We need three studs, each joining a bought ball to the end of a telescopic strut in a measuring machine.

Distances are from the ball's centre along the strut. The 25.4 mm ball has a 9.5 mm flat at 11.8, with an M6 thread 11 deep. The strut's end face is at 21 and has an M8 thread 15 deep.

The ball sits in a socket and the stud swings 25° every way. Two things are in its path: a seat ring with an opening of 19.1 diameter at 8.5, and a plate with a 23 mm opening whose outer face is at 12.5.

The drive pulls or pushes with up to 250 N, and the strut's weight adds 10 N sideways at the ball. It must be possible to tighten both threads with spanners. The room is dry.

Stainless 303 turns cleanly and needs no plating.

The neck matches the ball's 9.5 mm flat. Swung by 25° it reaches 9.2 mm from the axis at the seat ring, where 9.55 is free.

A 13 mm collar from 17 to 21 is the shoulder for the strut and carries two flats, 11 across, for a spanner. At 25° its edge stays at 17 cos 25° − 6.5 sin 25° = 12.66 mm, just clear of the plate at 12.5. One millimetre nearer the ball, it would strike.

The M6 end is 9 mm long and the M8 end 12, both with reliefs so that the shoulders seat. The weakest section is the M6 relief, 4.6 mm in diameter: 250 N gives 15 MPa in tension, and 10 N at 11.8 mm adds 12 in bending.

CAD program (FreeCAD, mm):

```python
"""Ball stud. The ball's centre is the origin, and the stud runs toward -z: the brief's 21 is z = -21."""

import math

import FreeCAD as App
import Part
from FreeCAD import Vector

BALL_D, NECK_D, BALL_THREAD = 25.4, 9.5, 9  # a lapped 1 inch ball, tapped M6
BALL_FLAT = math.sqrt(BALL_D**2 - NECK_D**2) / 2
COLLAR_D, COLLAR_FROM, COLLAR_TO, COLLAR_FLATS = 13, 17, 21, 11
STUD_THREAD, RELIEF_D, RELIEF_W = 12, 6.2, 2.5  # M8 end: its length, and its relief's diameter and width


def turned(*points):
    """A half section through (radius, z) points, to revolve about Z."""
    corners = [Vector(r, 0, z) for r, z in points]
    return Part.Face(Part.makePolygon(corners + corners[:1]))


def thread_end(z):
    """The (radius, z) outline of an M8 end that hangs from a shoulder at z."""
    return [(RELIEF_D / 2, z), (RELIEF_D / 2, z - RELIEF_W), (4, z - RELIEF_W), (4, z - STUD_THREAD + 0.8), (3.2, z - STUD_THREAD), (0, z - STUD_THREAD)]


BALL_END = [(2.3, -BALL_FLAT), (2.3, 2 - BALL_FLAT), (3, 2 - BALL_FLAT), (3, BALL_THREAD - BALL_FLAT - 0.6), (2.4, BALL_THREAD - BALL_FLAT), (0, BALL_THREAD - BALL_FLAT)]  # M6, with its relief


def make_ball_stud():
    section = turned(*BALL_END[::-1], (NECK_D / 2, -BALL_FLAT), (NECK_D / 2, -COLLAR_FROM), (COLLAR_D / 2, -COLLAR_FROM), (COLLAR_D / 2, -COLLAR_TO), *thread_end(-COLLAR_TO))
    stud = section.revolve(Vector(0, 0, 0), Vector(0, 0, 1), 360)
    for side in (1, -1):
        x = side * (COLLAR_FLATS + COLLAR_D) / 2
        corner = Vector(x - COLLAR_D / 2, -COLLAR_D / 2, -COLLAR_TO)
        stud = stud.cut(Part.makeBox(COLLAR_D, COLLAR_D, COLLAR_TO - COLLAR_FROM, corner))
    return stud


result = make_ball_stud()
Part.show(result)
```
